Rear half of a 1 kg toy robot's pelvis. It hangs the legs and closes on a front half at z = 0. Datum: the robot's middle at floor level; x across, y up, z forward.

- Steel pins, 4 mm, lie along x on both sides: hip pins at y 173, z -8; spring pins at y 159, z -5. Each has 3.2 mm necks, 1.9 wide, at x = ±15 and ±23.
- Link pins at y 162, z +10 lie in the front half and must be kept down.
- The thigh bears on the hip pin from x = 34 to 46, with up to 160 N when a child forces a boot.
- Thighs leave 68 mm between them.
- The torso's neck, 28 × 24 mm, enters from above; its flange lies at y 205 to 207.
- A port board's rear face is at z = -21, with screws at (±10, 185), USB socket at (0, 177), switch at (0, 186.5) and lamp at (9.5, 177).
- A motor lead leaves each side at y 167.

60,000 a year.

Everything this half holds can be laid in from the front, so I make it an open ABS shell, 1.8 mm thick, moulded without slides. The pins drop into seats that flare toward the seam. Ribs 1.5 mm thick enter the pins' 1.9 mm necks and stop them sliding out sideways. Fingers on the same ribs reach across the seam and keep the front half's link pins down. The fingers' lower sides lie at y 160.7, clear of the spring pins' seats, which reach up to y 160.65 at z = -1. That leaves the pins' 3.2 mm necks the seats' full 3.28 mm to drop through. From y 160.5, each finger's foot would overhang the spring pin's seat by 0.15 mm: an undercut in the mould, with only 3.13 mm left for the neck.

The hip pins carry this half's worst load. Webs 1.2 mm thick, above and below each, box the ribs to the side wall. With 160 N at x = 40, the wall takes about 160 × 17 / 9.6 = 283 N on 1.8 × 4 mm, or 39 MPa. That is close to ABS's yield, so a pull test has to confirm it.

The sides stand 67 mm apart, which leaves 0.5 mm to each thigh. Three 8 mm tubes sink the closing screws' heads from behind. The port board sits on two posts behind windows for socket, switch and lamp.

CAD program (CadQuery, mm):

```python
"""Pelvis back."""

import math
import cadquery as cq

WALL = 1.8
REBATE = ((0.8, -0.2), (2.3, -0.2), (2.27, 1.35), (0.92, 1.35))
LEAD_IN = 0.3  # chamfer of sockets, bores and pegs
DRAFT, SEAM_DRAFT, RIB_DRAFT = 1, 3, 0.6
RIB = 1.2
FAR = 60  # deeper than any half shell
WAIST_Z = 209
HIP_SIDE = 33.5
PELVIS = ((152, 11, 9, 9, 2.2), (155, 25, 20, 19, 2.4), (162, 35, 26.5, 25, 2.6), (175, 37, 30, 28, 2.7), (196, 37, 31, 29, 2.7))
BELT = ((190.5, 41, 32, 31.5, 2.7), (195, 41, 32.5, 32, 2.7), (202.5, 38, 31.5, 31, 2.7))
BELT_TOP = ((196, 35.5, 31, 29, 2.7), (WAIST_Z - 0.1, 35, 30.5, 28.5, 2.7))
HIP = (8, 173)
SCREW = (2.6, 8, 2.05, 2.8)
SMALL_SCREW = (2.2, 6.5, 1.7, 2.5)
TUBE, HEAD_BORE, HEAD_SEAT, SPIGOT = 8, 5.4, 2.6, 4.4  # the tubes that the screw heads sink into
BOARD_T = 1.6
PELVIS_SCREWS = ((-27, 198.3), (27, 198.3), (0, 166))
PORT_BOARD_AT = (0, 186, -19.4)
PORT_POSTS = ((-10, 185), (10, 185))
USB_AT, SWITCH_AT, CHARGE_LAMP_AT = (0, 177), (0, 186.5), (9.5, 177)  # micro-USB B
WAIST_COLLAR = ((14, 0), (13.5, 12), (-13.5, 12), (-14, 0))
LINK_OFFSET = (-18, -11)  # the levelling link's pins from hip and knee
LINK_TOP = (HIP[0] + LINK_OFFSET[0], HIP[1] + LINK_OFFSET[1])
PIN_D = 4
PIN_GROOVE = (3.2, 1.9)
PIN_RIBS = (15, 23)
PIN_RIB_T, PIN_WEBS = 1.5, (169.3, 177)  # two webs box the ribs to the pelvis's side above and below the hip pin
SPRING_PIN = (HIP[0] - 14.3 * math.sin(math.radians(12)), HIP[1] - 14.3 * math.cos(math.radians(12)))
LEG_PINS = (HIP, SPRING_PIN)  # those that lie in this half of the pelvis
HIP_WIRE = (-1, 167)


def tan(degrees):
    return math.tan(math.radians(degrees))


def box(x0, x1, y0, y1):
    return (x0, y0), (x1, y0), (x1, y1), (x0, y1)


def joined(first, second):
    """The solid between two polygons whose sides are parallel in pairs."""
    sides = [(first[k - 1], first[k], second[k], second[k - 1]) for k in range(len(first))]
    faces = [cq.Face.makeFromWires(cq.Wire.makePolygon(points, close=True)) for points in (first, second, *sides)]
    return cq.Solid.makeSolid(cq.Shell.makeShell(faces))


def prism(x0, x1, y0, y1, z0, z1, draft=0.0):
    """A rectangle at z0, drawn to z1. It narrows on its way by the draft, and widens if that is negative."""
    by = abs(z1 - z0) * tan(draft)
    return joined([(x, y, z0) for x, y in box(x0, x1, y0, y1)], [(x, y, z1) for x, y in box(x0 + by, x1 - by, y0 + by, y1 - by)])


def stud(at, d, start):
    """A round post, d across at z = start, that widens on its way out to the wall."""
    length = start + FAR
    return cq.Solid.makeCone(d / 2 + length * tan(RIB_DRAFT), d / 2, length, cq.Vector(*at, -FAR), cq.Vector(0, 0, 1))


def blend(rows):
    """A function of 0 to 1 that runs smoothly through the rows and never overshoots them."""
    steps = [math.dist(a[:3], b[:3]) for a, b in zip(rows, rows[1:])]
    rates = [[(v - u) / h for u, v in zip(a, b)] for a, b, h in zip(rows, rows[1:], steps)]
    slopes = [rates[0], *([2 * p * q / (p + q) if p * q > 0 else 0 for p, q in zip(a, b)] for a, b in zip(rates, rates[1:])), rates[-1]]
    marks = [sum(steps[:k]) for k in range(len(rows))]

    def row(share):
        s = share * marks[-1]
        k = min(max(sum(mark <= s for mark in marks) - 1, 0), len(steps) - 1)
        t, h = min(max((s - marks[k]) / steps[k], 0), 1), steps[k]
        past = s - marks[k] - t * h
        return [(1 + 2 * t) * (1 - t) ** 2 * a + t * t * (3 - 2 * t) * b + t * (1 - t) * h * ((1 - t) * p - t * q) + past * (p if past < 0 else q)
                for a, b, p, q in zip(rows[k], rows[k + 1], slopes[k], slopes[k + 1])]
    return row


def lobe(table, inset=0):
    """The back half of a sculpted body, from a table of (y, half width, depth above, depth below, n): each row an arch from one edge of the parting to the other.
    n is 2 for an ellipse and 4 for a full section. With inset, the same body that much further in: the room inside a wall."""
    row = blend([(y, half, below, n) for y, half, _, below, n in table])

    def point(share, angle):
        y, half, depth, n = row(share)
        c, s = math.cos(angle), math.sin(angle)
        r = (abs(c) ** n + abs(s) ** n) ** (-1 / n)
        return cq.Vector(-c * r * (half - tan(SEAM_DRAFT) * s * r * depth), y, -depth * s * r)

    def normal(share, angle):
        return (point(share + 0.02, angle) - point(share - 0.02, angle)).cross(point(share, angle + 0.03) - point(share, angle - 0.03)).normalized()

    inward = inset * math.copysign(1, normal(0.5, math.pi / 2).z)

    def skin(share, angle):
        p = point(share, angle) + normal(share, angle) * inward if inset else point(share, angle)
        return cq.Vector(p.x, p.y, 0.5 if inset else 0) if angle in (0, math.pi) else p

    def end(share, way, angle):
        """Where a line of the skin meets the drafted flat that closes this end."""
        corner, into = point(share, 0), cq.Vector(0, way, tan(DRAFT))
        for _ in range(5):
            here, on = [(skin(s, angle) - corner).dot(into) - inset for s in (share, share + way * 0.001)]
            share -= way * 0.001 * here / (on - here)
        return share

    net = []
    for angle in [math.pi * (k / 16) for k in range(17)]:
        first, last = end(0, 1, angle), end(1, -1, angle)
        net.append([skin(first + (last - first) * k / 20, angle) for k in range(21)])
    face = cq.Face.makeSplineApprox(net, tol=0.03, minDeg=3, maxDeg=3)
    *sides, start, finish = sorted(face.Edges(), key=lambda e: abs(e.positionAt(0.5).z))
    chords = [cq.Edge.makeLine(e.startPoint(), e.endPoint()) for e in (start, finish)]
    flats = [cq.Face.makeFromWires(cq.Wire.assembleEdges(edges)) for edges in ([start, chords[0]], [finish, chords[1]], [*sides, *chords])]
    return cq.Solid.makeSolid(cq.Shell.makeShell([face, *flats]))


def pelvis_body(inset=0):
    return (
        cq.Workplane(obj=lobe(PELVIS, inset))
        .intersect(prism(inset - HIP_SIDE, HIP_SIDE - inset, 140, 200, 1, -FAR, DRAFT))
        .union(lobe(BELT, inset))
        .union(lobe(BELT_TOP, inset))
    )


def screw_hole(at):
    socket, clear, well = SPIGOT / 2 + 0.1, SCREW[3] / 2, HEAD_BORE / 2
    profile = ((0, -1), (socket + LEAD_IN + 0.1, -1), (socket + LEAD_IN + 0.1, -0.1), (socket, LEAD_IN), (socket, 1.1), (clear, 1.1), (clear, HEAD_SEAT), (well, HEAD_SEAT), (well + FAR * tan(RIB_DRAFT), FAR), (0, FAR))
    return cq.Workplane("XZ", origin=(*at, 0)).polyline([(r, -z) for r, z in profile]).close().revolve(360, (0, 0, 0), (0, 1, 0))


def seam(skin, gaps):
    """The rebates along each long stretch of this skin's rim that none of the gaps crosses."""
    rim = skin.faces(">Z").vals()
    spare = 2
    strips = []
    for edge in cq.Compound.makeCompound([edge for face in rim for edge in face.outerWire().Edges()]).cut(*gaps).Edges():
        length = edge.Length()
        if length < 12:
            continue
        count = int(length / 2) + 2
        shares = [(spare + (length - 2 * spare) * k / count) / length for k in range(count + 1)]
        probe = edge.positionAt(0.5) + edge.tangentAt(0.5).cross(cq.Vector(0, 0, 0.3))
        inward = 1 if min(face.distance(cq.Vertex.makeVertex(*probe.toTuple())) for face in rim) < 0.01 else -1
        a, b, c, d = [
            cq.Edge.makeSpline(
                [edge.positionAt(s) + edge.tangentAt(s).cross(cq.Vector(0, 0, inward * inset)) + cq.Vector(0, 0, -high) for s in shares],
                parameters=shares,
            )
            for inset, high in REBATE
        ]
        wires = [
            cq.Wire.assembleEdges([p, cq.Edge.makeLine(p.endPoint(), q.endPoint()), q, cq.Edge.makeLine(q.startPoint(), p.startPoint())])
            for p, q in ((a, b), (d, c))
        ]
        strips.append(cq.Solid.makeLoft(wires, True))
    return strips


def gap(x0, x1, y0, y1):
    """A stretch of a seam that goes without a lip."""
    return prism(x0, x1, y0, y1, -1, 1)


def rib(x0, x1, y0, y1, start=0.8):
    """A rib from `start` out to the wall."""
    return prism(x0, x1, y0, y1, start, -FAR, -RIB_DRAFT)


def pin_seat(at, d, start, end):
    """A seat for a leg pin, which flares toward the parting; at is the pin's place in the side view."""
    z, y = -at[0], at[1]
    half = d / 2 + (abs(z) - 1) * tan(RIB_DRAFT)
    return (
        cq.Workplane("YZ", origin=(start, 0, 0))
        .moveTo(y - d / 2, z)
        .threePointArc((y, z - d / 2), (y + d / 2, z))
        .lineTo(y + half, -1)
        .lineTo(y + half + 1, 1)
        .lineTo(y - half - 1, 1)
        .lineTo(y - half, -1)
        .close()
        .extrude(end - start)
    )


def pin_finger(at, d, x):
    """It reaches into a seat of the other half, and keeps the pin down."""
    low, high = at[1] - d / 2 + 0.3, at[1] + d / 2 - 0.1  # the lower side clears the spring pin's seat
    return prism(x - 0.7, x + 0.7, low, high, -1, abs(at[0]) - d / 2, RIB_DRAFT)


seats, neck = [k * x for k in (1, -1) for x in PIN_RIBS], PIN_GROOVE[0]
post_top = PORT_BOARD_AT[2] - BOARD_T

# the room inside, less the ribs, the board's posts and the screw tubes
ribs = [rib(x - PIN_RIB_T / 2, x + PIN_RIB_T / 2, 150, PIN_WEBS[1] + RIB / 2) for x in seats]
ribs += [rib(x0, x1, y - RIB / 2, y + RIB / 2, -2) for x0, x1 in ((PIN_RIBS[0], 40), (-40, -PIN_RIBS[0])) for y in PIN_WEBS]  # the boot's lead passes between the halves' webs
ribs += [stud(at, 5, post_top) for at in PORT_POSTS]
ribs += [stud(at, TUBE, 0.8) for at in PELVIS_SCREWS]
room = pelvis_body(WALL).cut(cq.Workplane().add(ribs))

# the half shell with its stepped seam and screw holes
skin = pelvis_body()
gaps = [gap(-17, 17, 200, 212), gap(22, 40, 150, HIP[1] + 3), gap(-40, -22, 150, HIP[1] + 3)]
half = skin.cut(room).cut(cq.Workplane().add(seam(skin, gaps)))
for at in PELVIS_SCREWS:
    half = half.cut(screw_hole(at))

# the ways for the waist's collar, the hip wires and the leg pins
collar = [[(x, y + way * z * tan(DRAFT), -z) for x, z in WAIST_COLLAR] for y, way in ((WAIST_Z + 1, -1), (WAIST_Z - 3.5, 1))]
half = half.cut(joined(*collar))
for k in (1, -1):
    wire_way = (
        cq.Workplane("YZ", origin=(k * 28, 0, 0))
        .moveTo(HIP_WIRE[1] - 1.5, 0)
        .threePointArc((HIP_WIRE[1], -1.5), (HIP_WIRE[1] + 1.5, 0))
        .close()
        .extrude(k * 8)
    )
    half = half.cut(wire_way)
    for at in LEG_PINS:
        half = half.cut(pin_seat(at, PIN_D, k * (PIN_RIBS[1] + 1.4), k * 36))

# windows for the USB port, the switch and the charge lamp
outside = cq.Workplane("XY", origin=(0, 0, -24))
half = (
    half.cut(outside.moveTo(*USB_AT).rect(12, 7.6).extrude(-7).edges("|Z").fillet(2))
    .cut(outside.moveTo(*SWITCH_AT).rect(5.2, 2.6).extrude(-7))
    .cut(outside.moveTo(*CHARGE_LAMP_AT).circle(1).extrude(-7))
)

# the ribs hold the pins by their grooves
for x in seats:
    for at in LEG_PINS:
        half = half.cut(pin_seat(at, neck, x - 1.2, x + 1.2))
for x in seats:
    half = half.union(pin_finger(LINK_TOP, neck, x))

# the holes for the screws that hold the board
pilots = (
    cq.Workplane("XY", origin=(0, 0, post_top + 1))
    .pushPoints(PORT_POSTS)
    .circle(SMALL_SCREW[2] / 2)
    .extrude(-(SMALL_SCREW[1] - BOARD_T + 0.6 + 1))
)
result = half.cut(pilots)
```
